A small ring transformer senses the current in a bar at mains potential. Its housing insulates the winding from that bar and holds the resin poured round it. Sizes in mm, from the bar's axis.

- Bar: 4 in diameter, straight, passed through the housing, which is then glued to it.
- Neighbouring live bars, 4 in diameter, run parallel, 13 away on both sides.
- Length free along the bar: 13.5.
- Wound ring to be housed: 6.8 inside, 17.8 outside, 10.6 high.
- Two thin leads leave at the upper end, 6.4 from the axis.
- The resin is poured with the housing upright and must cover the winding by about 1.
- Service at 55 °C room temperature, next to warm copper.
- Three per meter, 150,000 a year.

The neighbouring bars leave a circle of 22 mm. The cup is 21 mm across, which keeps 0.5 mm to each bar, and 13 mm long. With the wound ring taking 17.8, the walls can't be much over 1 mm, so I make walls and floor 1 mm. PBT-GF30 V0 fills such walls, insulates, and stays stiff beside warm copper.

The shape is an open ring-shaped trough, moulded in a plain two-plate mould with 0.6° of draft. The centre tube is 4.2 mm inside at its tightest, a close slide on the 4 mm bar that leaves a film for glue.

The trough is 6.4 mm inside and 18.8 outside at its floor. That gives the winding 0.2 mm at the tube and 0.5 at the outer wall for resin to run down. It is 12 mm deep, so 1 mm of resin covers the 10.6 mm ring with 0.4 of rim to spare. The leads simply rise through the open top.

CAD program (FreeCAD, mm):

```python
"""CT cup."""

from math import radians, tan

import FreeCAD as App
import Part
from FreeCAD import Vector

DRAFT = 0.6
SLOPE = tan(radians(DRAFT))
CUP = (21, 13)
CUP_BORE = 4.2
CUP_WALL = 1


def turned(*points):
    """The solid that a profile of (radius, height) points sweeps around Z."""
    corners = [Vector(r, 0, z) for r, z in points]
    profile = Part.Face(Part.makePolygon(corners + corners[:1]))
    return profile.revolve(Vector(0, 0, 0), Vector(0, 0, 1), 360)


def cup_room(top):
    """The ring-shaped room in the transformer's cup, filled to top."""
    lean, r0, r1 = SLOPE * (top - CUP_WALL), CUP_BORE / 2 + CUP_WALL + 0.1, CUP[0] / 2 - CUP_WALL - 0.1
    return turned((r0, CUP_WALL), (r1, CUP_WALL), (r1 + lean, top), (r0 - lean, top))


lean = SLOPE * CUP[1]
cup = turned((CUP_BORE / 2 + lean, 0), (CUP[0] / 2 - lean, 0), (CUP[0] / 2, CUP[1]), (CUP_BORE / 2, CUP[1]))
cup = cup.cut(cup_room(CUP[1]))

result = cup
Part.show(result)
```
